- Two of these hold a camera's upright linear actuator in front of a steel frame, one above the other.
- Frame to actuator: 90 mm, face to face. Both must give the same distance.
- The frame has 9 mm clearance holes and the actuator M8 threads, 12 mm deep, both 18 mm either side of the centre plane.
- The upper place is a frame strip 35 mm high, with the holes 17 mm above its lower edge.
- At the lower place, sensors begin 48 mm from the centre plane.
- The actuator and camera weigh about 100 N and move with a forklift's handler.
- 60 a year.

The piece is a strut clamped between two faces. Long M8 screws run from the frame through it into the actuator, so it needs no threads of its own and is pressed along its length.

I use 60 x 30 mm bar of 6061-T6. The 30 mm height fits the 35 mm strip with 2 mm below and 3 mm above. The 60 mm width leaves 7.5 mm of metal outside each hole and 18 mm to the sensors. With two broad seats one above the other, the actuator can't twist or nod under its 100 N.

Aluminium is ample for this load and keeps mass off the handler. The bar is sawn and its ends are trued square at 90 mm, both pieces to one stop. Two 9 mm holes are drilled right through.

The model, in FreeCAD:

```python
"""Slider spacer."""

import FreeCAD as App
import Part
from FreeCAD import Vector

FRAME_Y = 55
SLIDER_Y = -65
Y = Vector(0, 1, 0)

SLIDER_BACK = SLIDER_Y + 30


def make_slider_spacer():
    length = FRAME_Y - SLIDER_BACK
    spacer = Part.makeBox(60, length, 30, Vector(-30, SLIDER_BACK, -15))
    bores = [Part.makeCylinder(9 / 2, length, Vector(x, SLIDER_BACK, 0), Y) for x in (-18, 18)]
    return spacer.cut(bores)


result = make_slider_spacer()
Part.show(result)
```
